Single-core cables carrying up to 530 A each leave our tap-off box through its left end. The fitter decides on site how many there are and how thick, and cuts the entries himself. We need the removable closure that he cuts them in.

From the centre of the wall's opening: the opening is 260 mm high and 156 mm deep. Four M8 rivet nuts sit 152 mm above and below the centre and 89 mm to the front and rear. Their heads stand 1.5 mm out of the wall and carry the closure, with a 2 mm foam gasket around them. The wall itself is 1.5 mm steel, 395 mm high. It ends 124 mm behind the centre, and the open door reaches to 109 mm in front.

The closure must be earthed by its own lead from inside the box. It hangs indoors, at IP54. Plan for 500 a year.

Steel around a single-core cable at 530 A would be magnetised and heat up, so the plate is aluminium 5052, which is non-magnetic and easy to drill on site. It is left blank, because the entries are not known until the cables are.

It measures 350 x 206 mm and overlaps the opening by 45 mm above and below and 25 mm at the front and rear, which gives the gasket its seat. The screws are 304 mm apart along the long edges, with nothing between them to hold the gasket down. At 4 mm the plate is (4 / 1.5)³ x 70 / 210 = 6 times as stiff as the steel wall around it.

The four holes are 9 mm for M8. A 6 mm hole takes a pressed-in earth stud, 110 mm below the centre and 60 mm to the rear. It lies 18 mm or more inside the opening's edges, so the lug and nut clear the wall. The plate is laser-cut and powder coated, and paint and foam make no earth contact, so the stud is needed.

The part in build123d (millimetres):

```python
"""End plate. The origin is the opening's centre, on the plate's inner face: x down, y to the front, z out of the box."""

from build123d import *

PM = (-1, 1)
END_SCREW_Y = 152
END_PLATE = (350, 206)
END_PLATE_T = 4
END_SCREWS = [(END_SCREW_Y * i, 89 * j) for i in PM for j in PM]
PLATE_STUD = (110, -60)


def span(size, middle=0):
    return middle - size / 2, middle + size / 2


def pad(x, y, z, draft=0, r=0, blend=0, mode=Mode.ADD):
    """A rectangle extruded from z[0] to z[1], drafted that way; r rounds its corners, blend its far end."""
    with BuildPart(mode=Mode.PRIVATE) as feature:
        with BuildSketch() as outline:
            Rectangle(abs(x[1] - x[0]), abs(y[1] - y[0]))
            if r:
                fillet(outline.vertices(), r)
        extrude(amount=abs(z[1] - z[0]), taper=draft)
        if blend:
            fillet(feature.edges().group_by(Axis.Z)[-1], blend)
    add(Pos(sum(x) / 2, sum(y) / 2, z[0]) * Rot(180 * (z[1] < z[0]), 0, 0) * feature.part, mode=mode)


def pocket(x, y, z, draft=0, r=0, blend=0):
    pad(x, y, z, draft, r, blend, Mode.SUBTRACT)


def holes(d, places=((0, 0),), z=(-300, 300), plane=Plane.XY):
    with Locations(*[plane.location * Pos(x, y, sum(z) / 2) for x, y in places]):
        Cylinder(d / 2, abs(z[1] - z[0]), mode=Mode.SUBTRACT)


def panel(size, t, hole=None, places=(), opening=None, r=4):
    """A flat plate or gasket with a pattern of holes and an opening."""
    with BuildPart() as plate:
        pad(span(size[0]), span(size[1]), (0, t), r=r)
        if hole:
            holes(hole, places)
        if opening:
            pocket(span(opening[0]), span(opening[1]), (0, t), r=r)
    return plate.part


with BuildPart() as plate:
    add(panel(END_PLATE, END_PLATE_T, 9, END_SCREWS))
    holes(6, [PLATE_STUD])  # earth stud

result = plate.part
```
